Two of these screws lock a milling machine's table lengthwise, by pressing on the taper gib beside its guide. That makes 300 a year.

Measure from the saddle's front face. The gib's back lies 150.5 mm behind it at one screw and 154.5 mm at the other, and moves by a few tenths with wear. The saddle has an M12 thread in the first 44 mm, then a clear hole of 10.2 mm right through to the gib. The gib is 25 mm high and the hole meets it near mid-height.

A 10 mm steel handle is pressed crosswise through the screw's outer end; its tip swings 89 mm from the screw's axis. Fingers need 25 mm between the handle, which thickens to 16 mm, and the saddle. At the screw with 150.5 mm, seen from the front, a sheet-metal visor stands to the left: its side is 58 mm from the screw's axis and reaches up to 46 mm out from the saddle. An operator pulls with up to 100 N, at about 75 mm. Expect coolant and chips.

100 N at 75 mm is 7.5 N m, which an M12 thread turns into about 7.5 / (0.2 x 0.012) = 3.1 kN on the gib.

One length serves both places. From the shoulder to the tip the screw measures 160 mm, so the shoulder stands 9.5 or 5.5 mm off the saddle and can never bottom before the gib is tight. The thread's full 36 mm reaches at least 30 mm into the saddle.

Ahead of the thread the shank is 9 mm thick for 120 mm. That passes the thread's core and the 10.2 mm hole. It is the weakest section: 3.1 kN on 64 mm2 is 49 N/mm2, and the hole keeps it from bowing.

The head is 20 mm in diameter and 42 mm long. Its reamed 10 mm cross hole leaves 5 mm of wall each side. At 32 mm from the shoulder it keeps the handle's thick end more than 29 mm off the saddle.

The drawing doesn't fix where the handle stops, as that hangs on the threads' starts. Beside the visor the handle's axis is at most 41.5 mm off the saddle, so a handle that points left strikes the visor before the gib is tight. So that screw is set at fitting, before its handle is pressed in, and with the visor still off, as the handle can't turn past it. The screw is drawn tight with a bar through its cross hole, and its tip is faced back, and chamfered again, until one end of the tight hole points to five o'clock, seen from the front: each 0.1 mm brings it round clockwise by 21 degrees, and half a turn, the most it can need, takes 0.9 mm. The handle is then pressed in from that end. The shoulder still stands at least 8.6 mm off the saddle. Wear turns the handle the same way: 0.3 mm takes it to seven o'clock, still clear of the visor. The model shows the screw as it comes to fitting, with its tip at the full 160 mm.

C45 bar is turned and threaded, then cross-drilled and reamed.

The part in build123d (millimetres):

```python
"""Lock screw. z = 0 is its shoulder, not the saddle's front face; z points outward, to the head."""

from build123d import *

PX = (1, 0, 0)
PZ = (0, 0, 1)
NZ = (0, 0, -1)
ADD = Mode.ADD
CUT = Mode.SUBTRACT
UP = (Align.CENTER, Align.CENTER, Align.MIN)
DATUM = Location()


def at(point, way=PZ, turn=0):
    """A seat at point that faces way; on an upright face its y points up."""
    across = PX if way in (PZ, NZ) else Vector(PZ).cross(Vector(way))
    return Location(Plane(point, x_dir=across, z_dir=way)) * Rot(0, 0, turn)


def both(half, middle=0):
    return (middle - half, middle + half)


def outline(points):
    """A sketch through (u, v) or (u, v, corner radius)."""
    with BuildSketch() as drawn:
        Polygon(*[p[:2] for p in points], align=None)
        for u, v, radius in (p for p in points if len(p) > 2 and p[2]):
            fillet(drawn.vertices().sort_by_distance((u, v, 0))[0], radius)
    return drawn.sketch


def rounds(d, span, places=((0, 0, 0),), mode=ADD):
    """Cylinders along each place's z."""
    with Locations(*places), Locations((0, 0, min(span))):
        Cylinder(d / 2, abs(span[1] - span[0]), align=UP, mode=mode)


def bores(d, span, places=((0, 0, 0),)):
    rounds(d, span, places, CUT)


def turned(profile, mode=ADD, place=DATUM):
    """A profile (r, z) revolved about the place's z."""
    revolve(place * (Plane.XZ * outline(profile)), Axis(place.position, Plane(place).z_dir), mode=mode)


def stepped(start, steps, edge=0.5):
    """A shaft from start through (diameter, end of that step), with both ends chamfered."""
    profile, z = [], start
    for d, end in steps:
        profile += [(d / 2, z), (d / 2, end)]
        z = end
    first, last = steps[0][0] / 2, steps[-1][0] / 2
    turned([(0, start), (first - edge, start), (first, start + edge), *profile[1:-1], (last, z - edge), (last - edge, z), (0, z)])


length = 160  # beside the visor, up to 0.9 is faced off the tip at fitting, to set the handle's angle

with BuildPart() as screw:
    stepped(-length, [(9, -40), (12, 0), (20, 42)])
    bores(10, both(10), [at((0, 0, 32), PX)])

result = screw.part
```
